A slim sampling probe has to be gripped by finger-tight nuts, so that it can be changed without tools. This part goes round the probe and is drawn forward by the nut.

Datum: the probe's axis, with x pointing forward to the nut.

- Probe: carbon fibre, 3 across.
- Holder: a slot 2 high, its floor 3.5 behind the probe's axis, in a nose 9 wide. The nut's seat is 4.5 ahead of the axis.
- Nut: knurled, 8 across and 6.5 long. The first 2 mm are bored 6 wide, the rest is threaded M3.
- Two of these share the 6 N that can push the probe through its clamps; friction about 0.2.
- It hangs over open samples in acid fumes, so no metal.
- 1,000 a year, two to a machine.

Each clamp must hold 3 N. The probe is squeezed between eye and holder, so friction acts twice and 3 / (2 x 0.2) = 7.5 N of pull is enough. Fingers may well reach 150 N. The rod's round edges leave the eye 5.4 wide on average. Beside the hole there are (5.4 - 3.1) x 1.8 = 4.1 mm² of plastic, so that is 36 MPa, about half of what PPSU bears. It also stands the acid.

The piece is turned from rod with its M3 stud, then milled to a flat 1.8 mm thick, which slides into the 2 mm slot. A 3.1 mm hole takes the probe.

The eye reaches 3.4 mm behind the centre of its hole. In front, the flat neck runs 5 mm, just into the nut's bored mouth, so the nut can draw up before it meets the end of the thread. The stud ends level with the nut.

The model, in build123d:

```python
"""Clamp eye. Origin: the middle of its eye. Here z points forward to the nut, and the probe runs along x. Its nut draws the probe against the wall of the holder's hole."""

from build123d import *

X = Vector(1, 0, 0)
Z = Vector(0, 0, 1)
BELOW = (Align.CENTER, Align.CENTER, Align.MAX)
SIDES = (-1, 1)
PROBE_HOLE = 3.1
EYE_D, EYE_T, EYE_BACK, EYE_NECK, EYE_TIP = 5.5, 1.8, -3.4, 5, 11
CLAMP_CHAMFER = 0.4


def at(point, z=Z, x=None):
    """The place at point whose z axis, and x axis if given, point these ways."""
    return Location(Plane(Vector(point), x_dir=x, z_dir=z))


def slab(x, y, z, mode=Mode.ADD):
    """A box in the open part, between three pairs of coordinates."""
    with Locations((sum(x) / 2, sum(y) / 2, sum(z) / 2)):
        Box(abs(x[1] - x[0]), abs(y[1] - y[0]), abs(z[1] - z[0]), mode=mode)


def rod(d, z0, z1, mode=Mode.ADD):
    """A cylinder in the open part, along z."""
    with Locations((0, 0, (z0 + z1) / 2)):
        Cylinder(d / 2, abs(z1 - z0), mode=mode)


def drill(places, d, depth, lead_in=0):
    """Holes in the open part, from each place down its -z."""
    with Locations(*places):
        Cylinder(d / 2, depth, align=BELOW, mode=Mode.SUBTRACT)
        if lead_in:
            Cone(d / 2, d / 2 + lead_in, lead_in, align=BELOW, mode=Mode.SUBTRACT)


with BuildPart() as eye:
    rod(EYE_D, EYE_BACK, EYE_NECK)
    for s in SIDES:
        slab((s * EYE_T / 2, s * EYE_D), (-EYE_D, EYE_D), (EYE_BACK, EYE_NECK), Mode.SUBTRACT)
    rod(3, EYE_NECK, EYE_TIP)  # M3
    chamfer(eye.edges().group_by(Axis.Z)[-1], CLAMP_CHAMFER)
    drill([at((EYE_T / 2, 0, 0), X)], PROBE_HOLE, EYE_T)

result = eye.part
```
